We need the hard stop that ends the steering of a vehicle's drive unit at 150° each way. One dog sits on the fixed ring and an identical one on the disc that turns below it. In the straight-ahead position they stand exactly opposite each other.

Datum is the steering axis and the fixed ring's lower face. That ring has M10 threads on a 414 mm circle, every 18°. The disc's top is 9 mm below the face and has two M10 threads on the same circle, also 18° apart. Stay between radius 185 mm, where a bearing ring turns, and 224 mm, where a switch flag on the disc begins.

The drives can push into the stop with 3.9 kN·m. Dust and some grease are normal. 400 a year.

Two equal dogs that start opposite each other must each span 180 − 150 = 30°. The ends are cut on radii from the steering axis, so they meet face on face.

At 8 mm thick, each dog leaves 1 mm to the part it passes, and the two overlap by 7 mm. From radius 190 to 222 mm the contact is 32 × 7 = 224 mm². The torque gives 3.9 kN·m/0.206 m = 19 kN, or 85 MPa, which S355 takes without hardening. The blow of a unit swinging into the stop comes on top and has to be tested.

A flat arc like this is laser-cut from plate. Only 1 mm is free above it, so the two M10 screws are countersunk flush. Their 22.4 mm heads fit within the 32 mm width. The holes sit 9° either side of the middle and fit both the ring and the disc.

The model, in OpenSCAD:

```openscad
// Stop dog. About the steering axis, with its seat on z = 0, as it lies on the disc; the fixed ring's dog is turned over. Two of them meet end face on end face.

$fn = 96;

CLEAR = 11; // M10
SUNK_HEAD = 22.4; // ISO 10642, M10: head
STEER = 150; // degrees each way
OUTER_PCD = 414;
RING_HOLES = 20;
DOG_R = [190, 222];
DOG_T = 8;
DOG_SPAN = 180 - STEER;
eps = 0.01;

function polar(r, angle) = [r * cos(angle), r * sin(angle)];

DOG_HOLES = [for (side = [-1, 1]) polar(OUTER_PCD / 2, side * 180 / RING_HOLES)];

module dog_blank() {
    rotate([0, 0, -DOG_SPAN / 2])
        rotate_extrude(angle = DOG_SPAN, $fn = 720)
            translate([DOG_R[0], 0])
                square([DOG_R[1] - DOG_R[0], DOG_T]);
}

// 90 degree countersink, its rim on z = DOG_T
module countersunk_hole() {
    sink = (SUNK_HEAD - CLEAR) / 2;
    translate([0, 0, -eps])
        cylinder(h = DOG_T + 2 * eps, d = CLEAR);
    translate([0, 0, DOG_T - sink])
        cylinder(h = sink + eps, r1 = CLEAR / 2, r2 = SUNK_HEAD / 2 + eps);
}

module dog() {
    difference() {
        dog_blank();
        for (p = DOG_HOLES)
            translate(p) countersunk_hole();
    }
}

dog();
```
